The floor of a benchtop plasma cleaner carries up to 18 kg on four feet, with M6 screws at x ±175, y 33/225 (x from the case's middle, y from its front face). It lies on the lower flanges of the front and rear walls, between wall faces at y 3.5/254.5, with M4 screws from below at x 0/±120, y 13/245; the walls' side flanges reach to y 20/238, and between them the cover's M4 screws enter at x ±198.3, y 55/203, 10.5 above its underside. M4 screws rise into the coil's cage (x -139/-19, y 37/137) and a post (5, 51), and M4 fixings hold the 2.4 kg transformer (118/182, 85/165), shield (37.5, 84/174), left screen wall (y 89/169, 10.5 up) and earth wire (135, 198); air but no finger enters below the coil (-79, 87) and heat sink (75, 148), and 300 are needed a year.

Everything in the case stands on this floor, and it must also let cooling air in. It is DC01 steel sheet, 1.5 thick, laser-cut, folded and powder-coated, which needs no dies at 300 a year.

Two side flanges, 18 high, stiffen the sheet from front to rear and give the cover's screws a face. They are 214 long, so each end stops 2 short of the walls' side flanges. Beyond them the floor narrows to 387.6, clear of its own bends. It is 247 deep and ends 2 from each wall's face, clear of the wall's bend.

Foot, wall and cover screws enter pressed-in nuts, so nobody has to hold a nut inside. Transformer, shield, screen wall and earth wire sit on pressed-in studs. The cage and post have their own threads, so they get plain 4.5 holes.

Eleven slots lie under the coil and four under the heat sink. Each is 40 x 4, too narrow for a finger.

The part in build123d (millimetres):

```python
"""Base."""

from build123d import *

UP = (0, 0, 1)
LEFT = (-1, 0, 0)
RIGHT = (1, 0, 0)
FRONT = (0, -1, 0)
BACK = (0, 1, 0)
WIDTH = 400
DEPTH = 300
VISOR_TOP = 26
COVER_T, SHEET, PLATE = 1.2, 1.5, 2  # cover, chassis, front panel
BEND_R = 1.5
FLANGE = 18
CORNER_NOTCH = 4.5  # beyond the side flanges, the floor's edge lies this far inside their outer faces
COVER_PLAY = 0.5
WALL_W, WALL_H = WIDTH - 2 * (COVER_T + COVER_PLAY), 275
REAR_RECESS = 18  # the cover's overhang guards the pump flange and the sockets
REAR_Y = DEPTH - VISOR_TOP - REAR_RECESS  # the rear panel's outside
FOOT_H = 25
CASE_Z = FOOT_H - SHEET  # lower edge of cover and walls
AXIS_Z = CASE_Z + WALL_H / 2
MID_Y = (PLATE + REAR_Y) / 2
CHASSIS_D = REAR_Y - PLATE
BASE_D, BASE_FLANGE_L = CHASSIS_D - 7, CHASSIS_D - 2 * (FLANGE + 2)  # clear of the walls' bends and flanges
CLEAR = {2.5: 2.9, 3: 3.4, 4: 4.5}  # ISO 273 clearance holes
CLINCH_HOLE = 5.4
FOOT_CLINCH_HOLE = 8.7
STANDOFF_L = 8
COVER_BASE_SCREWS = [(MID_Y + side * 74, -125.5) for side in (-1, 1)]
BASE_SCREWS = [(x, MID_Y + side * 116) for side in (-1, 1) for x in (-120, 0, 120)]
FEET = [(x, MID_Y + side * 96) for side in (-1, 1) for x in (-175, 175)]  # far enough out to bear a hand on the open door
CHAMBER_X = -79
COIL_PITCH = 16
COIL_TURNS = 4.5
COIL_MID_Y = 87
COIL_L = COIL_PITCH * COIL_TURNS
LEAD_REACH = 84  # from the chamber's axis to the lugs' screws
CRADLE_T = 8
CRADLE_SCREW_X = 60
ROD_L = 92
CRADLE_YS = [COIL_MID_Y + side * (ROD_L + CRADLE_T) / 2 for side in (-1, 1)]
CRADLE_SCREWS = [(CHAMBER_X + side * CRADLE_SCREW_X, y) for y in CRADLE_YS for side in (-1, 1)]
LUG_X = CHAMBER_X + LEAD_REACH
FEED_Y, HOT_Y = (COIL_MID_Y + side * COIL_L / 2 for side in (-1, 1))
SHIELD_X = 47
SHIELD_OUT = SHIELD_X + SHEET
SHIELD_STUD_X = SHIELD_OUT - 11
SHIELD_BASE_STUDS = [(SHIELD_STUD_X, MID_Y + side * 45) for side in (-1, 1)]
BOARD_X = SHIELD_X + STANDOFF_L
TRANSFORMER_AT = (150, 125)
TRANSFORMER_HOLES = [(x, y) for x in (-32, 32) for y in (-40, 40)]
TRANSFORMER_STUDS = [(TRANSFORMER_AT[0] + x, TRANSFORMER_AT[1] + y) for x, y in TRANSFORMER_HOLES]
BASE_BOND_AT = (135, 198)
SCREEN_BASE_STUDS = [(MID_Y + side * 40, COVER_BASE_SCREWS[0][1]) for side in (-1, 1)]
VENT_W, VENT_L, VENT_PITCH = 4, 40, 9
BASE_VENTS = [((CHAMBER_X, COIL_MID_Y), 11), ((BOARD_X + 20, 148), 4)]  # middle and number of slots
ON = (Align.CENTER, Align.CENTER, Align.MIN)


def facing(way, at=(0, 0, 0), spin=0):
    """A place whose z points that way; its y is up if the way is level."""
    across = {BACK: LEFT, RIGHT: BACK, LEFT: FRONT}.get(way, RIGHT)
    return Plane(at, across, way).location * Rot(0, 0, spin)


def channel(width, legs, thickness, plane):
    """The section of a sheet with two folded edges; the web's outside lies on 0."""
    with BuildSketch(plane) as section:
        with Locations((0, legs)):
            RectangleRounded(width, 2 * abs(legs), BEND_R + thickness)
            RectangleRounded(width - 2 * thickness, 2 * (abs(legs) - thickness), BEND_R, mode=Mode.SUBTRACT)
        with Locations((0, legs / 2)):
            Rectangle(width, abs(legs), mode=Mode.INTERSECT)
    return section.sketch


def vents(rows):
    """Rows of upright slots, each given by its middle and their number."""
    with BuildSketch() as slots:
        for at, count in rows:
            with Locations(at), GridLocations(VENT_PITCH, 0, count, 1):
                SlotOverall(VENT_L, VENT_W, rotation=90)
    return slots.sketch


def pierce(places, d):
    """Holes through the sheet that lies at each place."""
    with Locations(*places):
        Cylinder(d / 2, 2 * PLATE, mode=Mode.SUBTRACT)


with BuildPart() as base:
    with Locations((0, MID_Y)):
        Box(WALL_W - 2 * CORNER_NOTCH, BASE_D, SHEET, align=ON)
    extrude(channel(WALL_W, FLANGE, SHEET, Plane.XZ.offset(-MID_Y)), BASE_FLANGE_L / 2, both=True)
    extrude(vents(BASE_VENTS), SHEET, UP, mode=Mode.SUBTRACT)
    pierce(BASE_SCREWS, CLINCH_HOLE)
    pierce(FEET, FOOT_CLINCH_HOLE)
    pierce([facing(RIGHT, (side * WALL_W / 2, y, AXIS_Z + h - FOOT_H)) for side in (-1, 1) for y, h in COVER_BASE_SCREWS], CLINCH_HOLE)
    pierce(CRADLE_SCREWS + [(LUG_X, FEED_Y)], CLEAR[4])
    pierce(TRANSFORMER_STUDS + SHIELD_BASE_STUDS + [BASE_BOND_AT], 4)
    pierce([facing(RIGHT, (-WALL_W / 2, y, AXIS_Z + h - FOOT_H)) for y, h in SCREEN_BASE_STUDS], 4)

result = base.part
```
